- Insulates the copper from the steel in one slot of an alternator's stator.
- The slot is 34 mm long and 20 mm deep. It widens from 3.8 mm at its inner end to 7.3 mm at its outer end, where the corners have a 1.25 mm radius.
- A 0.8 mm thick strip closes the inner end after winding.
- The coil ends start to spread 2.5 mm beyond each face of the core.
- Voltage between phases peaks at about 100 V. The winding is rated class H and is dipped in varnish afterwards.
- Every bit of thickness takes room from the copper.
- 36 in each machine, so 720,000 a year.

Class H heat and a thin wall point to aramid paper. At 0.18 mm it takes 0.36 mm from the slot's width and leaves the rest to the copper.

The piece is a plain strip, cut on a steel-rule die and creased hot into a U that follows the slot's two sides and outer end. Its open side faces the rotor, so the wires can go in. The legs stop where the closing strip sits.

It is 38 mm long. The 2 mm that stands out at each end keeps the wires off the core's sharp edge and still stops 0.5 mm short of where the coil spreads. Varnish fixes it, so it needs no folded cuffs.

The part in build123d (millimetres):

```python
"""Slot liner."""

from math import cos, radians, tan
from build123d import *

STACK = 34
SLOTS, TOOTH, SLOT_OUT, SLOT_CORNER = 36, 3, 59, 1.25
SLOT_IN = 39
LINER_T = 0.18
LINER_OUT = 2
WEDGE_T = 0.8


def slope(angle):
    return tan(radians(angle))


def outline(points, plane=Plane.XY):
    """A face through (u, v) corners; (u, v, radius) is a rounded one."""
    with BuildSketch(plane) as face:
        with BuildLine():
            Polyline([p[:2] for p in points], close=True)
        make_face()
        for u, v, radius in (p for p in points if len(p) == 3):
            fillet(face.vertices().sort_by_distance((u, v, 0))[0], radius)
    return face.sketch


def mirrored(half):
    """A face that is symmetric about X, from the corners of one half."""
    return outline([(x, -y, *radius) for x, y, *radius in half if y] + half[::-1])


def slot_half_width(x, inset=0):
    return x * slope(180 / SLOTS) - (TOOTH / 2 + inset) / cos(radians(180 / SLOTS))


def slot_outline(start, inset=0):
    """A stator slot between parallel teeth, from the radius start outward."""
    end, corner = SLOT_OUT - inset, SLOT_CORNER - inset
    return mirrored([(start, slot_half_width(start, inset)), (end, slot_half_width(end, inset), corner)])


with BuildPart() as liner:
    with BuildSketch():
        add(slot_outline(SLOT_IN + WEDGE_T))
        add(slot_outline(SLOT_IN, LINER_T), mode=Mode.SUBTRACT)
    extrude(amount=STACK + 2 * LINER_OUT)

result = liner.part
```
